The upper plate of a spraying drone's hub closes six arm clamps from above and carries the electronics; 300 are needed a year, under a cover that keeps off most of the spray. Measured from the hub's centre with +Y to the rear, each clamp has five M4 bolts, one at radius 128 mm and four at ±20 mm along and ±22 mm across from it, the arms standing at 60° steps from +X; the cover's M3 posts stand at (±132, ±50), a satellite antenna has an M3 screw at (0, 107) and a 3 mm heading peg at (0, 114), and three taped units of up to 54 x 43 mm are centred at radius 107 mm, at 150°, 210° and 270° from +X. A 110 mm square circuit board with 15 mm clipped corners lies below and must come out without dismantling the arms, while each arm pushes on the plate with up to 2.5 kN toward the centre.

The board decides the middle of this plate. Its clipped corners reach 68 mm from the centre, so a 150 mm round opening lets it lift out while all thirty clamp bolts stay tight.

What remains is a ring. Six pushes of 2.5 kN make 2.5 kN of hoop force midway between the arms, and the narrowest place, at the rear, is 69 mm wide less the antenna's two holes. In 2 mm sheet that gives about 20 MPa before bending between the arms, which leaves ample room in 6061-T6. The ring is also wide enough for the taped units.

It is laser cut and anodised. Bolts and posts get plain clearance holes, 4.5 mm for M4 and 3.4 mm for M3. The peg's hole is 3.2 mm, close enough to hold the compass's heading.

CAD program (CadQuery, mm):

```python
"""Upper plate."""

import math
import cadquery as cq

ARMS = 6
CLEARANCE = {3: 3.4, 4: 4.5}  # screw holes, ISO 273 medium
PLATE_T = 2
CLAMP_R = 128
CLAMP_BOLT_X, CLAMP_BOLT_Y = 20, 22
CLAMP_BOLTS = [(i * CLAMP_BOLT_X, j * CLAMP_BOLT_Y) for i in (-1, 1) for j in (-1, 1)]
PLATE_INSET, PLATE_CORNER, ACCESS_D = 12, 6, 150
HUB_APOTHEM = 174
HUB_PANEL = 156
CANOPY_POSTS = [(i * 132, j * 50) for i in (-1, 1) for j in (-1, 1)]
UNIT_R = 107
GPS_PEG_D = 3
GPS_PEG_Y = 7


def ring_of(radius, count=4, start=45):
    turns = [math.radians(start + 360 * k / count) for k in range(count)]
    return [(radius * math.cos(t), radius * math.sin(t)) for t in turns]


def hub_plan(inset):
    """Twelve sides, with the front and rear ones set back between the arms."""
    apothem, panel, side = HUB_APOTHEM - inset, HUB_PANEL - inset, HUB_APOTHEM * math.tan(math.radians(15)) - inset
    sin, cos = math.sin(math.radians(60)), math.cos(math.radians(60))
    quarter = ring_of(apothem / math.cos(math.radians(15)), 12, 15)[:2] + [
        (apothem * cos - side * sin, apothem * sin + side * cos),
        ((panel * cos - side) / sin, panel),
    ]
    half = [(x, -y) for x, y in quarter[::-1]] + quarter
    return half + [(-x, -y) for x, y in half]


def round_hub(spots, radius):
    turns = [math.radians(360 / ARMS * k) for k in range(ARMS)]
    return [
        ((radius + x) * math.cos(t) - y * math.sin(t), (radius + x) * math.sin(t) + y * math.cos(t))
        for t in turns
        for x, y in spots
    ]


ROOT_BOLTS = round_hub([(0, 0)] + CLAMP_BOLTS, CLAMP_R)

plate = (
    cq.Workplane("XY")
    .polyline(hub_plan(PLATE_INSET))
    .close()
    .extrude(PLATE_T)
    .edges("|Z")
    .fillet(PLATE_CORNER)
    .faces(">Z")
    .workplane(origin=(0, 0, PLATE_T))
    .hole(ACCESS_D)
    .pushPoints(ROOT_BOLTS)
    .hole(CLEARANCE[4])
    .pushPoints(CANOPY_POSTS + [(0, UNIT_R)])
    .hole(CLEARANCE[3])
    .pushPoints([(0, UNIT_R + GPS_PEG_Y)])
    .hole(GPS_PEG_D + 0.2)
)

result = plate
```
